Design the ear that anchors the rear end of a bed's leg-lift actuator. Two ears straddle the actuator's eye, so we need 8,000 a year.

Datum is the pin's axis. The pin is 10 mm in diameter, and the eye is 20 mm wide with a 12 mm outer radius. The ears are welded to the flat underside of a 30 mm wide S355 steel tube, 20 mm above the axis. The tube has 1.5 mm walls and corners rounded at 3 mm. The tube's middle lies 10 mm toward the head of the bed from the pin.

The actuator can push with 6,000 N, shared by both ears. The push on the pin is toward the head, at first level and finally 33 degrees downward. The actuator's gear case begins 45 mm footward of the pin and swings up with it. Indoor use; the frame is coated after welding.

The pin sits off the tube's middle, and that decides the shape. A straight 28 mm strap centred on the pin would meet only 19 mm of the tube and miss its head-side wall. So the ear widens from 28 mm at the nose to 48 at the weld, both before rounding, and is 36 mm wide at the pin. It then covers 29 mm of the tube, close to both side walls. The rest of the root overhangs on the foot side, which keeps the blank symmetrical, so it can be welded either way round.

It is 4 mm S355 plate, blanked and pierced. Each ear takes 3,000 N, worst at 33 degrees: 2,520 x 20 + 1,630 x 9.5 = 66 Nm on the welded 29 mm. That is 117 MPa, plus 14 of pull, of 355. The weld must fill the hollows at the rounded corners, as ear and tube meet flat over only 23 mm. The tube is the weaker side: its foot-side wall takes (2,520 x 20 + 1,630 x 24) / 28.5 = 3,140 N from each ear. Over 8 mm, the ear and a 2 mm weld on each side, that is 3,140 / (8 x 1.5) = 262 MPa, of 355. Bearing pressure under the pin is 3,000 / (10 x 4) = 75 MPa.

The hole is 10.5 mm, so the pin still enters after coating. The nose is rounded at 13 mm.

The model, in FreeCAD:

```python
"""Leg lug. The pin's axis is z; +x is up, toward the weld."""

import FreeCAD as App
import Part
from FreeCAD import Vector

PLATE = 4
LUG_W = 28
LEG_LUG_L = 20
LEG_LUG_ROOT = 48
PIN_HOLE = 10.5

length = LEG_LUG_L
hole = PIN_HOLE
root = LEG_LUG_ROOT
thickness = PLATE

half = LUG_W / 2


def upright_edges(shape, x):
    """The edges along z at the given x."""
    centres = [(edge, edge.CenterOfMass) for edge in shape.Edges]
    return [edge for edge, c in centres if abs(c.x - x) < 1e-6 and abs(c.z) < 1e-6]


# Flat steel about z = 0
bottom = -thickness / 2
outline = Part.makePolygon([
    Vector(-half, -half, bottom),
    Vector(length, -root / 2, bottom),
    Vector(length, root / 2, bottom),
    Vector(-half, half, bottom),
    Vector(-half, -half, bottom),
])
lug = Part.Face(outline).extrude(Vector(0, 0, thickness))
lug = lug.makeFillet(half - 1, upright_edges(lug, -half))
lug = lug.makeFillet(2.5, upright_edges(lug, length))

pin = Part.makeCylinder(hole / 2, thickness + 2, Vector(0, 0, bottom - 1))
result = lug.cut(pin)

Part.show(result)
```
